All of a robot's cables and hoses enter at the back of its base, through one removable closure. Positions are sideways from the middle and up from the foot, in mm.
- The base has a window 100 wide, from 27 to 165.5 up, in a flat face 128 wide at the top and 178 high. M4 threads: (±56, 22), (±56, 96), (±56, 170), (0, 21.5), (±19, 171.5). A gasket goes between.
- Two main sockets at (±28, 92.5), each with a 35 x 60 body opening and M4 screws on 32 x 83.
- Four M12 ports at (±38, 38) and (±13, 38), held by nuts.
- A battery unit, up to 84 x 21, must come out at height 153.5 without removing the rest. Its lid has M4 screws at ±47.
- Plugs are pulled by hand. Indoor dust. 1,200 a year.

This is a flat plate with many openings, so I cut it by laser from 5052 sheet, then tap, tumble and paint it.

It measures 124 x 160.5 mm, which covers the window with at least 11 mm of gasket land at top, bottom and sides. Nine M4 screws pull it down.

The thickness is 4 mm because the sheet itself holds the threads for both main sockets and the battery lid: ten M4 threads with over five turns each. None of these screws needs a loose nut inside the base. It also keeps the plate stiff while plugs are pulled.

The four ports have 12.3 mm clearance holes, in one row below the sockets. The battery opening is 85 x 22 mm, so the unit passes through it and its lid closes over the edge. With sockets and ports fitted, the panel goes on as one assembly.

CAD program (CadQuery, mm):

```python
"""Panel."""

import cadquery as cq


def corners(width, height, u=0, v=0):
    return [(u + i * width / 2, v + j * height / 2) for i, j in ((-1, -1), (1, -1), (1, 1), (-1, 1))]


CLEAR = {3: 3.4, 4: 4.5, 5: 5.5, 6: 6.6, 8: 8.4, 10: 12, 12: 12.3}
PANEL_THICK = 4
PANEL_SCREWS = [(u, v) for u in (-56, 56) for v in (22, 96, 170)] + [(0, 21.5), (-19, 171.5), (19, 171.5)]
MAINS_SOCKETS = [(28, 92.5), (-28, 92.5)]
MAINS_CUT = (35, 60)
MAINS_BOLTS = (32, 83)
AIR_PORTS, USER_PORT, SPARE_PORT = [(38, 38), (-38, 38)], (-13, 38), (13, 38)
BATTERY_V = 153.5
BATTERY_HATCH = (85, 22, 1.5)
BATTERY_SCREWS = [(-47, 0), (47, 0)]
PANEL_SIDE = (-62, 62, 16, 176.5, 6)


def prism(width, height, r, places):
    """Blocks of the panel's thickness with round corners."""
    return (
        cq.Workplane("XY")
        .pushPoints(places)
        .rect(width, height)
        .extrude(PANEL_THICK)
        .edges("|Z")
        .fillet(r)
    )


u0, u1, v0, v1, r = PANEL_SIDE
tapped = [q for p in MAINS_SOCKETS for q in corners(*MAINS_BOLTS, *p)] + [(u, BATTERY_V) for u, _ in BATTERY_SCREWS]

result = (
    prism(u1 - u0, v1 - v0, r, [((u0 + u1) / 2, (v0 + v1) / 2)])
    .cut(prism(*MAINS_CUT, 2, MAINS_SOCKETS))
    .cut(prism(*BATTERY_HATCH, [(0, BATTERY_V)]))
    .faces(">Z")
    .workplane(origin=(0, 0, PANEL_THICK))
    .pushPoints(PANEL_SCREWS)
    .hole(CLEAR[4])
    .pushPoints([*AIR_PORTS, USER_PORT, SPARE_PORT])
    .hole(CLEAR[12])
    .pushPoints(tapped)
    .hole(4)
)
```
